Hired drones get dropped and pushed nose first against walls. This part softens the blow on the front of the lower deck. Datum: the deck's underside, aircraft centre, y aft.
- The deck is 3 mm thick. Its nose has corners at (±22, -126), (±28, -120) and (±28, -108).
- M3 screws pass up through the deck at (±23, -114) into 7 mm posts, and must stay tight.
- Two upright plates stand on the deck at x = 16 to 19 on each side, from y = -125 aft. Higher up they reach forward to y = -130.5. A bar joins them at y = -120.
- The ground is 9 mm below.
- The front propellers reach forward to y = -200 and the guards on the front arms to y = -138, so a flat wall meets those first. Wall corners, and posts less than 94 mm wide, come in between the propellers and hit the nose.
- It must touch a wall before the upright plates do, and must not peel off when dragged back.
- Mud, sun and cold. 600 a year.

Softness and tear resistance point to TPU. It is moulded, because the part must hook over the deck. The mould parts at the deck's underside, and one slide forms the slot for the deck. The slot fits tightly at the tip and opens by 0.01 mm per mm, so the slide draws out.

A lip 2 mm thick reaches up to 4 mm over the deck's edge and keeps the bumper from peeling. It is cut away round the upright plates, the bar and the posts.

The wall is 3.4 mm thick in front and 2.9 mm at the sides. A middle rib comes forward to y = -131.7, which is 1.2 mm ahead of the upright plates. But it ends at x = ±12. In front of the plates, at x = 16 to 19, the bumper reaches only y = -129.5, 1 mm behind them, so a wall corner or a narrow post that comes in there hits a plate first. The part as drawn misses that need. The rib must be widened to x = ±21: in `rib`, 11 becomes 20 and 14 becomes 23.

Soft plastic under a screw creeps. So the floor has 4.5 mm holes for metal sleeves 2 mm long and is moulded 2.3 mm thick: the screws squeeze it by 0.3 mm and then bear on metal. Closed eyes of at least 6.2 mm radius give a 9 mm washer full support.

The part in FreeCAD (millimetres):

```python
"""Nose bumper. z = 0 is the deck's underside. It slides over the deck's nose."""

import FreeCAD as App
import Part
from FreeCAD import Vector

DECK_T = 3
CAGE_T = 3
POST_X = 23
NOSE_POST_Y = -114
CAGE_X = 16
DECK_NOSE = [(22, -126, 2), (28, -120, 2), (28, -108, 2)]
GUARD_FLOOR, GUARD_SQUEEZE, GUARD_LIP, LIP_W = 2, 0.3, 2, 2.5  # the floor as the screws squeeze it; the lip hooks over the plate's edge
SEAT_DRAFT = 0.01  # per millimetre
BUSH_D = 4.5  # metal sleeves carry the screws' force through the bumper's floor
BUMPER_EYE = 6.5  # the bumper's floor closes round each screw with this radius


def both_sides(half):
    return [*half, *[(-x, *rest) for x, *rest in reversed(half)]]


def pairs(*points):
    return [(side * x, y) for x, y in points for side in (1, -1)]


def storey(corners, z):
    points = [Vector(x, y, z) for x, y in corners]
    return Part.makePolygon(points + points[:1])


def plate_seat(rows, thick):
    """The room for a plate's end between floor and lip, through rows (y, half width) from its tip. It pinches the tip, and has draft."""
    tip = rows[0][0]
    sections = []
    for y, half in rows:
        corners = both_sides([(half, 0), (half, thick + SEAT_DRAFT * abs(y - tip))])
        points = [Vector(x, y, z) for x, z in corners]
        sections.append(Part.makePolygon(points + points[:1]))
    return Part.makeLoft(sections, True, True)


def nose_seat():
    (x0, y0, _), (x1, y1, _), (_, y2, _) = DECK_NOSE
    return plate_seat([(y0 - 0.1, x0 + 0.1), (y1 - 0.1, x1 + 0.1), (y2 + 20, x1 + 0.5)], DECK_T)


def rim(grow):
    return both_sides([(23.5 + grow / 2, -128.5 - grow), (30 + grow, -121.3 - grow / 2), (30 + grow, -112 + grow / 20)])


def rib(grow):
    return both_sides([(11 + grow, -130.5 - grow), (14 + grow, -127)])


def opening(grow):
    """Clear of the bar, the upright plates and the posts."""
    (_, nose, _), (side, corner, _), (_, back, _) = DECK_NOSE
    inner, outer, lip = CAGE_X - 0.4 - grow, CAGE_X + CAGE_T + 0.4 + grow, nose + LIP_W - grow
    return both_sides([(inner, lip), (inner, nose + 0.5 - grow), (outer, nose + 0.5 - grow), (outer, lip + 1), (side - 1 + grow, corner + 2 - grow), (side - 1 + grow, back)])


top, floor = DECK_T + GUARD_LIP, -GUARD_FLOOR - GUARD_SQUEEZE
posts = pairs((POST_X, NOSE_POST_Y))

bumper = Part.makeLoft([storey(rim(1), 0), storey(rim(0.9), top - 1.5), storey(rim(-0.8), top)], True, True)
base = Part.makeLoft([storey(rim(0.3), floor), storey(rim(1), 0)], True, True)
bumper = bumper.fuse(base).removeSplitter()
eyes = [Part.makeCone(BUMPER_EYE - 0.3, BUMPER_EYE, -floor, Vector(x, y, floor)) for x, y in posts]
bumper = bumper.fuse(eyes).removeSplitter()
nose_rib = Part.makeLoft([storey(rib(0), floor), storey(rib(1.2), 0), storey(rib(1.1), top - 2.5), storey(rib(-1.2), top + 0.5)], True, True)
bumper = bumper.fuse(nose_rib).removeSplitter()

bumper = bumper.cut(nose_seat())
bumper = bumper.cut(Part.makeLoft([storey(opening(0), DECK_T), storey(opening(0.15), top + 1)], True, True))
bumper = bumper.cut([Part.makeCylinder(BUSH_D / 2, -floor, Vector(x, y, floor)) for x, y in posts])

result = bumper
Part.show(result)
```
